- Identifies the sample loop fitted to a laboratory valve. It needs a flat strip for marking, about 20 mm long, and must go on and come off by hand with the loop in place.
- It is carried by the loop's soft plastic sleeve, 2.2 mm outside. Datum: the sleeve's centreline at the middle of the loop, where it follows an arc of 27.1 mm radius, 31° to each side.
- The strip lies on the inside of that arc, towards the valve, where 30 mm is free. On the outside, 14 mm is free.
- It carries only its own weight and the push of a finger, but must not fall off when the loop is handled.
- Splashes of water, alcohols and acetonitrile; 4 to 80 °C.
- One per valve: 3,000 a year.

The sleeve is curved, and that shapes the tag. A clip as long as the strip would have to follow 22.6² / (8 × 27.1) = 2.4 mm of bow. The jaws are therefore only 3 mm long, over which the bow is 0.04 mm.

The strip measures 22.6 × 4.6 × 1.4 mm. Its near face stands 3.7 mm from the centreline, because at the strip's ends the sleeve curves in to 3.69 mm. Any closer and the ends would press on it.

The jaws have a bore of 2.16 mm, so they grip the 2.2 mm sleeve lightly. A 2.5 mm mouth leads it in, and a throat of 1.95 mm keeps it there. The jaws are 0.8 mm thick and join the strip by a 1 mm bridge along one edge, so they can spread.

A small head, 4.5 mm high, stands on the strip's upper edge. It is hollow, to avoid a thick lump that would sink in moulding. Nylon is tough enough for repeated snapping and withstands the splashes.

The model, in build123d:

```python
"""Loop tag. The sleeve runs along x through the origin; the jaws open toward -z."""

import math
from build123d import *

EDGE = 0.3
SLEEVE_D = 2.2
TAG_L, TAG_W, TAG_T, TAG_OFF, TAG_CORNER = 22.6, 4.6, 1.4, 3.7, 0.6
TAG_HEAD_L, TAG_HEAD_T, TAG_HEAD_H, TAG_HEAD_BACK, TAG_HEAD_TAPER, TAG_WALL = 4.8, 3.2, 4.5, 0.6, 3, 0.8
JAW_W, JAW_T, JAW_THROAT, JAW_MOUTH, JAW_GRIP, BRIDGE_T = 3, 0.8, 1.95, 2.5, 0.04, 1

with BuildPart() as tag:
    front = TAG_OFF + TAG_T
    with BuildSketch(Plane.XZ.offset(-front)):
        RectangleRounded(TAG_L, TAG_W, TAG_CORNER)
    extrude(amount=TAG_T)
    with BuildSketch(Plane.YZ):
        outside = SLEEVE_D / 2 + JAW_T
        Circle(outside)
        Polygon((-outside, 0), (-outside, -outside), (outside, -outside), (outside, TAG_W / 2 - BRIDGE_T), (TAG_OFF, TAG_W / 2 - BRIDGE_T),
                (TAG_OFF, TAG_W / 2), (0, TAG_W / 2), (0, 0), align=None)
        Circle((SLEEVE_D - JAW_GRIP) / 2, mode=Mode.SUBTRACT)
        throat = [(JAW_THROAT / 2, 0), (JAW_THROAT / 2, -JAW_T), (JAW_MOUTH / 2, -outside)]
        Polygon(*[(-y, z) for y, z in throat], *throat[::-1], align=None, mode=Mode.SUBTRACT)
    extrude(amount=JAW_W / 2, both=True)
    with Locations(Pos(0, front, TAG_W / 2) * Rot(45, 0, 0)):  # bevel before the head
        Box(TAG_HEAD_L, *[TAG_HEAD_BACK * math.sqrt(2)] * 2, mode=Mode.SUBTRACT)
    head = Plane((0, front - TAG_HEAD_BACK - TAG_HEAD_T / 2, TAG_W / 2))
    with BuildSketch(head):
        RectangleRounded(TAG_HEAD_L, TAG_HEAD_T, EDGE)
    extrude(amount=TAG_HEAD_H, taper=TAG_HEAD_TAPER)
    with BuildSketch(head.offset(TAG_HEAD_H)):
        Rectangle(TAG_HEAD_L - 2 * TAG_WALL, TAG_HEAD_T - 2 * TAG_WALL)
    extrude(amount=TAG_WALL - TAG_HEAD_H, taper=TAG_HEAD_TAPER, mode=Mode.SUBTRACT)

result = tag.part
```
